A potentiometer and an idler gear have to hang under a servo's gear deck as one unit that is assembled outside the case. The potentiometer's body is 11 x 10 x 4.5 mm, with a 5 mm bush on top. From its axis as origin, a 1 mm idler pin stands at x = 3.6, y = -4.8, and the gear's lower face runs 1.7 mm above the potentiometer's mounting face. Two 1.7 mm tapping screws go up into the deck at (0, 6.95) and (-4.8, -7.25). The bay is 17.5 mm wide, from y = -9.8 to 8.7, with chamfered far corners; ledges 1.1 mm wide stand in from both side walls to x = ±7.75 at y = -8.15 and 1.35, and the unit must slide past them. The body may not rock, since that would read as movement. Loads are friction only. 20,000 a year.

The potentiometer should go in without tools and then sit still, which calls for snap hooks. I mould the whole carrier in acetal, which is springy enough for them.

It is a plate 1.2 mm thick that follows the bay, with slots for the ledges. A 5.06 mm hole centres the potentiometer's bush.

Two hooks, 5 mm wide and 0.9 mm thick at the root, reach down either side of the 11 mm body. Unloaded, they stand 0.15 mm inside its flanks, so they stay sprung against it and stop it rocking. To let the body past, each tip bends out by 0.5 mm over 4.65 mm: 1.5 × 0.9 × 0.5 / 4.65² is about 3% strain, brief and only at assembly.

A window over each hook lets the mould's core form the catch, so no side slides are needed.

The idler's pin is pressed into a 3.2 mm boss that ends 0.1 mm below the gear's lower face, which leaves the gear its end float.

The model, in build123d:

```python
"""Feedback carrier. z = 0 on the face that the potentiometer bears on; the potentiometer's axis is at OUTPUT, x = 0, y = 10.15."""

from math import cos, pi, radians, sin, tan
from build123d import *

LENGTH = 40.5
WIDTH = 20.2
DRAFT = 0.5
WALL = 1.25
ROOM = (WIDTH - 2 * WALL, LENGTH - 2 * WALL)
ROOM_CHAMFER = 5.4  # leaves a block for each case screw
PARTITION_Y, PARTITION_T = -0.25, 1.2  # between motor and board
BAY_FRONT = PARTITION_Y + PARTITION_T / 2
LEDGE_X, LEDGE_T, LEDGE_YS = 7.75, 1.1, (2, 11.5)
FEEDBACK_PINION, FEEDBACK_WHEEL = (0.3, 10, 0.4), (0.3, 30, -0.4)  # both feedback stages


def centres(a, b):
    return a[0] * (a[1] + b[1]) / 2


OUTPUT = (0, (LENGTH - WIDTH) / 2)
IDLER_WAY = -53  # from +x
IDLER_REACH = centres(FEEDBACK_PINION, FEEDBACK_WHEEL)
IDLER = (IDLER_REACH * cos(radians(IDLER_WAY)), OUTPUT[1] + IDLER_REACH * sin(radians(IDLER_WAY)))
END_FLOAT = 0.1
PRESS = 0.03
Z_CARRIER = 16.7
CARRIER_T = 1.2
Z_IDLER = 18.4
IDLER_PIN_D = 1
IDLER_HUB_D = 3.2
CARRIER_SCREWS = [(0, 17.1), (-4.8, 2.9)]
CARRIER_SCREW_D = 1.7
POT_BODY = (11, 10, 4.5)
POT_BUSH_D = 5
HOOK_W, HOOK_T, HOOK_BARB, HOOK_NOSE, HOOK_WINDOW = 5, 0.9, 0.35, 1.2, 1.2
HOOK_ROOT, HOOK_CATCH, CARRIER_PLAY = POT_BODY[0] / 2 + 0.1, -POT_BODY[2] - 0.15, 0.25
HOOK_GRIP = 0.15  # the hooks stay sprung against the body, so that it can't rock with its shaft


def rectangle(width, length, radius=0, at=(0, 0)):
    with BuildSketch() as s, Locations(at):
        RectangleRounded(width, length, radius) if radius else Rectangle(width, length)
    return s.sketch


def octagon(inset=0, corner=ROOM_CHAMFER):
    """The room inside the case, drawn in by inset."""
    with BuildSketch() as s:
        Rectangle(ROOM[0] - 2 * inset, ROOM[1] - 2 * inset)
        chamfer(s.vertices(), corner - 2 * inset * tan(pi / 8) / 2 ** 0.5)
    return s.sketch


def drafted(sketch, z0, z1, edge=0, angle=DRAFT):
    """A moulded prism that narrows from z0 toward z1, with its far edge rounded."""
    with BuildPart() as p:
        extrude(sketch, amount=abs(z1 - z0), dir=(0, 0, 1))
        draft(p.faces().sort_by(Axis.Z)[1:-1], Plane.XY, angle)
        if edge:
            fillet(p.faces().sort_by(Axis.Z)[-1].edges(), edge)
    return Pos(0, 0, z0) * (p.part if z1 > z0 else p.part.mirror(Plane.XY))


def peg(at, d, z0, z1, edge=0, angle=DRAFT, mouth=0):
    """A round boss or core pin, d across at z0; mouth flares that end, as a hole's lead-in."""
    r, way = d / 2, 1 if z1 > z0 else -1
    with BuildPart() as p:
        with BuildSketch(Plane.XZ) as s:
            foot = [(r + mouth, z0), (r, z0 + way * mouth)] if mouth else [(r, z0)]
            tip = (r - abs(z1 - z0) * tan(radians(angle)), z1)
            Polygon(*[(0, z0), *foot, tip, (0, z1)][::way], align=None)
            if edge:
                fillet(s.vertices().sort_by_distance((*tip, 0))[0], edge)
        revolve(axis=Axis.Z)
    return Pos(*at) * p.part


def band(sketch, y0, y1):
    """The part of a sketch between two y."""
    with BuildSketch() as s:
        add(sketch)
        add(rectangle(2 * WIDTH, y1 - y0, at=(0, (y0 + y1) / 2)), mode=Mode.INTERSECT)
    return s.sketch


def bay_outline(play):
    """What fits into the bay behind the partition."""
    return band(octagon(play), BAY_FRONT + play, LENGTH)


grip = POT_BODY[0] / 2 - HOOK_GRIP
barb, nose = grip - HOOK_BARB, HOOK_CATCH - HOOK_NOSE
hook = [(HOOK_ROOT + HOOK_T, 0), (HOOK_ROOT, 0), (grip, HOOK_CATCH), (barb, HOOK_CATCH), (barb, HOOK_CATCH - 0.2),
        (HOOK_ROOT + 0.1, nose), (HOOK_ROOT + HOOK_T - 0.06, nose)]
with BuildPart() as p:
    with BuildSketch():
        add(bay_outline(CARRIER_PLAY))
        with Locations(*[(x * ROOM[0] / 2, y) for x in (-1, 1) for y in LEDGE_YS]):
            Rectangle(ROOM[0] - 2 * LEDGE_X + 0.2, LEDGE_T + 0.1, mode=Mode.SUBTRACT)
        with Locations(*CARRIER_SCREWS):
            Circle(CARRIER_SCREW_D / 2 + 0.1, mode=Mode.SUBTRACT)
        with Locations(OUTPUT):
            Circle(POT_BUSH_D / 2 + 0.03, mode=Mode.SUBTRACT)
            with GridLocations(2 * HOOK_ROOT - HOOK_WINDOW, 0, 2, 1):
                Rectangle(HOOK_WINDOW, HOOK_W, mode=Mode.SUBTRACT)
    extrude(amount=CARRIER_T)
    add(peg(IDLER, IDLER_HUB_D, CARRIER_T, Z_IDLER - END_FLOAT - Z_CARRIER))
    add(peg(IDLER, IDLER_PIN_D - PRESS, Z_IDLER - END_FLOAT - Z_CARRIER, 0, angle=0, mouth=0.15), mode=Mode.SUBTRACT)
    # two snap hooks, each under a window
    with BuildPart(mode=Mode.PRIVATE) as hooks:
        with BuildSketch(Plane.XZ.offset(-OUTPUT[1])):
            Polygon(*hook, align=None)
            mirror(about=Plane.YZ)
        extrude(amount=HOOK_W / 2, both=True)
        add(drafted(rectangle(WIDTH, HOOK_W, at=OUTPUT), 0, nose), mode=Mode.INTERSECT)
    add(hooks.part)

result = p.part
```
